For the transformer of a spot welding machine we need the three-legged half of the iron core. The other half is a straight bar, 25 x 150 mm and 90 mm high, that closes the ends of the legs. Take that joint as the datum.

The finished coil slides onto the middle leg from the joint side. Its opening is 52 x 91 mm, with the 91 mm along the core's height. It is 74 mm long, and 97 mm wide across the outer legs.

Two M6 bolts clamp this half between steel feet below and straps above. They stand 87.5 mm from the joint and 125 mm apart.

The primary has 160 turns and sees up to 242 V at 50 Hz, in short pulses, 25 welds a minute through a shift. The pulses are controlled so that no flux is left over between them. The core stands in a ventilated cabinet in a dry workshop. We build 300 transformers a year.

Flux sets the size of the middle leg. At 50 x 90 mm it nearly fills the coil's opening. About 97% of the stack is iron, so the peak is 242 / (4.44 x 50 x 160 x 0.0045 x 0.97) = 1.56 T, which electrical steel carries. With a 75 mm stack it would be 1.9 T, close to saturation.

These peaks hold only if the controller starts each pulse at the peak of the mains voltage. A pulse started at the zero crossing would drive the flux towards twice as much, 3.1 T, and the saturated core would draw a surge of current that can trip the breaker.

Each outer leg and each half of the back takes half the flux, so 25 mm is enough there. The two windows are 75 x 25 mm. They leave 0.5 mm at each end of the coil and 1.5 mm beside it.

A solid core would heat up from eddy currents. This one is a stack of 175 laminations, 0.5 mm thick, in M400-50A. They are stamped, not cut by laser: 300 cores a year take 52,500 of them, and the outline is the standard EI 150, for which lamination makers already have dies. The stack is welded across the back only; welds on opposite sides of the flux path would close a loop for eddy currents.

Two 7 mm holes pass the M6 bolts, and paint keeps the cut edges from rusting. The joint faces stay bare, because paint there would act as an air gap.

The part in CadQuery (millimetres):

```python
"""Core E. The joint is the plane x = -37.5, and the legs run from it along +x; z = 0 is the underside."""

import cadquery as cq

SIDES = (-1, 1)  # the two sides of the middle leg, along y
LOOSE_M6 = 7
TONGUE = 50
STACK = 90
LIMB, CORE_L, CORE_W, WINDOW_L = TONGUE / 2, 2.5 * TONGUE, 3 * TONGUE, 1.5 * TONGUE
CORE_BOLT_X, CORE_BOLT_Y = (CORE_L - LIMB) / 2, (CORE_W - LIMB) / 2

core = (
    cq.Workplane("XY")
    .center(LIMB / 2, 0)
    .rect(CORE_L - LIMB, CORE_W)
    .extrude(STACK)
    .faces(">Z")
    .workplane(origin=(0, 0, 0))
    .pushPoints([(0, side * (TONGUE + LIMB) / 2) for side in SIDES])
    .rect(WINDOW_L, LIMB)
    .cutThruAll()
    .faces(">Z")
    .workplane(origin=(0, 0, 0))
    .pushPoints([(CORE_BOLT_X, side * CORE_BOLT_Y) for side in SIDES])
    .hole(LOOSE_M6)
)

result = core
```
